- Takes the knocks at a corner of a robot's flat metal roof when the robot tips over or is set down badly.
- Datum: the M3 thread in the roof that holds it; the roof is 8 mm thick there.
- The roof's front or rear edge lies 12 mm away. Towards the side, a row of Ø7.6 screw heads has its centre line at 24 mm and must stay accessible.
- The pad must come off with one hex key when it is worn.
- No steady load. Outdoor use, with grit.
- Eight a year, all alike for the four corners.

A block of 22 × 38 mm fills the corner: it stays 1 mm inside the roof's edge and just over 1 mm off the screw heads. It is symmetrical, so one piece fits all four corners.

Eight a year don't pay for a mould, so it is printed in PA12 powder, which is tough enough to be dented and not crack. It stands 14 mm high, and its upright corners have a 6 mm radius. The top edge is rounded by 4 mm, so that it slides off an obstacle.

The screw's head must never be what hits the ground. It sits 10.5 mm down in a 6.5 mm well, on 3.5 mm of nylon. An M3 × 10 screw then reaches 6.5 mm into the roof and doesn't come through.

The part in build123d (millimetres):

```python
"""Corner pad."""

from build123d import *

CLEAR = {3: 3.4, 4: 4.5, 5: 5.5, 6: 6.6}
COUNTERBORE = {3: 6.5, 4: 8, 5: 9.5, 6: 11}
CUT, CENTRE = Mode.SUBTRACT, [(0, 0)]


def level(z, facing=1):
    """The plane at z; facing +Z, its coordinates are (x, y)."""
    return Plane((0, 0, z), (1, 0, 0), (0, 0, facing))


def section_points(profile):
    """(radius, z) round a profile of (diameter, z) or (diameter, z, chamfer)."""
    plain, points = [Vector(p[0] / 2, p[1]) for p in profile], []
    for k, corner in enumerate(plain):
        if len(profile[k]) == 3:
            points += [corner + (plain[n % len(plain)] - corner).normalized() * profile[k][2] for n in (k - 1, k + 1)]
        else:
            points.append(corner)
    return [(p.X, p.Y) for p in points]


def half_section(profile):
    with BuildSketch(Plane.XZ, mode=Mode.PRIVATE) as sketch:
        with BuildLine():
            Polyline(section_points(profile), close=True)
        make_face()
    return sketch.sketch


def bored(plane, spots, steps):
    """Stepped holes (diameter, depth) into the face that lies in the plane."""
    with BuildPart(mode=Mode.PRIVATE) as cutter:
        revolve(half_section([(0, -steps[0][1]), *[(d, -depth) for d, depth in steps], (0, -steps[-1][1])][:len(steps) + 1 + bool(steps[-1][0])]), Axis.Z)
    with Locations(plane), Locations(*spots):
        add(cutter.part, mode=CUT)


def counterbored(plane, spots, d, sunk, depth):
    """For ISO 4762 screws."""
    head = COUNTERBORE[d]
    bored(plane, spots, [(head, 0), (head, sunk), (CLEAR[d], sunk), (CLEAR[d], depth)])


with BuildPart() as piece:
    with BuildSketch():
        RectangleRounded(22, 38, 6)
    extrude(amount=14)
    fillet(piece.edges().group_by(Axis.Z)[-1], 4)
    counterbored(level(14), CENTRE, 3, 10.5, 14)

result = piece.part
```
